- Joins a rear caster to a swinging rocker arm, and limits that arm's swing.
- Datum: the swivel axis and the top of the caster's flange; x outboard, y rearward.
- Caster: 90 mm square flange, four M8 screws from below on a 70 mm square.
- Rocker plate: 12 mm steel, x 28 to 40. Its lower edge lies 12 mm up from y -70 to 0, behind an upright edge at y -70.
- Side beam: 6 mm thick, x -72 to -66, with a window from y -73 to -27. Mid-window, its edges lie 11 mm below and 18 mm above the datum. They must stop the arm at 4 degrees caster down and 2.2 up. The arm's pivot lies at y -210, 18 mm below the datum.
- A coil spring, 19 mm outside and 13 inside, pushes up at (-32, -72) with about 150 N.
- Drive wheel over a hole: 5 kN from the caster, 7 kN on the stop.
- 600 a year, half mirrored.

One flat plate can do all three jobs, so I cut it by laser from 12 mm S355 and weld it under the rocker plate. The thickness follows from the window: 11 + 18 mm of height, less the 17 mm that the arm travels there, leaves 12.

A finger 36 mm wide reaches through the window to x -71.5, half a millimetre short of the beam's inner face. It has 5 mm of room at each end. At the stop, 7 kN acts about 20 mm from its root, which gives 140 N m on 36 x 12 mm, or 162 MPa against a yield of 355. The root corners are rounded by 6 mm. The plate works harder beside the rocker plate: 7 kN at 97 mm, less the caster's 5 kN at 28 mm, leaves 539 N m on the 70 mm that are welded, or 321 MPa. That is only a tenth below yield, without counting the help of the caster's flange.

The caster's four holes are tapped M8 through the plate, so its screws go in from below. The rocker plate covers the hole at (35, -35), so that screw may reach no more than 12 mm into the pad, and its thread is cleaned with a tap after welding. A tongue at the front carries a tapped M10 hole over the spring, and the screw's end centres the coil. The plate has no bends, so turning it over gives the other hand from the same cut outline.

The part in CadQuery (millimetres):

```python
"""Caster pad."""

import cadquery as cq

CORNERS = ((1, -1), (-1, -1), (1, 1), (-1, 1))  # front right, front left, rear right, rear left


def four(x, y, centre=(0, 0)):
    return [(centre[0] + sx * x, centre[1] + sy * y) for sx, sy in CORNERS]


BEAM_X = 150
CASTER_X = 222
REAR_CASTER_Y = 380
CASTER_PLATE = (90, 10)
CASTER_HOLES = 35
CASTER_SCREWS = four(CASTER_HOLES, CASTER_HOLES)  # the screws go in from below
PAD_T = 12
PAD_Y = 310
FINGER_Y = (312, 348)
SPRING_AT = (190, 308)

PAD_SPRING = (SPRING_AT[0] - CASTER_X, SPRING_AT[1] - REAR_CASTER_Y)

half, front, tongue = CASTER_PLATE[0] / 2 + 4, PAD_Y - REAR_CASTER_Y, PAD_SPRING[1] - 13
tip, (near, far) = BEAM_X + 0.5 - CASTER_X, [y - REAR_CASTER_Y for y in FINGER_Y]
finger = [(-half, far, 6), (tip, far, 1), (tip, near, 1), (-half, near, 6)]
# corners (x, y, radius)
outline = [
    (-half, tongue, 10),
    (PAD_SPRING[0] + 16, tongue, 10),
    (10, front, 10),
    (half + 4, front, 2),
    (half + 4, half, 10),
    (-half, half, 10),
    *finger,
]

part = (
    cq.Workplane("XY")
    .polyline([(x, y) for x, y, _ in outline])
    .close()
    .pushPoints(CASTER_SCREWS)
    .circle(4)
    .pushPoints([PAD_SPRING])
    .circle(5)
    .extrude(PAD_T)
)
for x, y, radius in outline:
    part = part.edges(cq.selectors.NearestToPointSelector((x, y, PAD_T / 2))).fillet(radius)

result = part
```
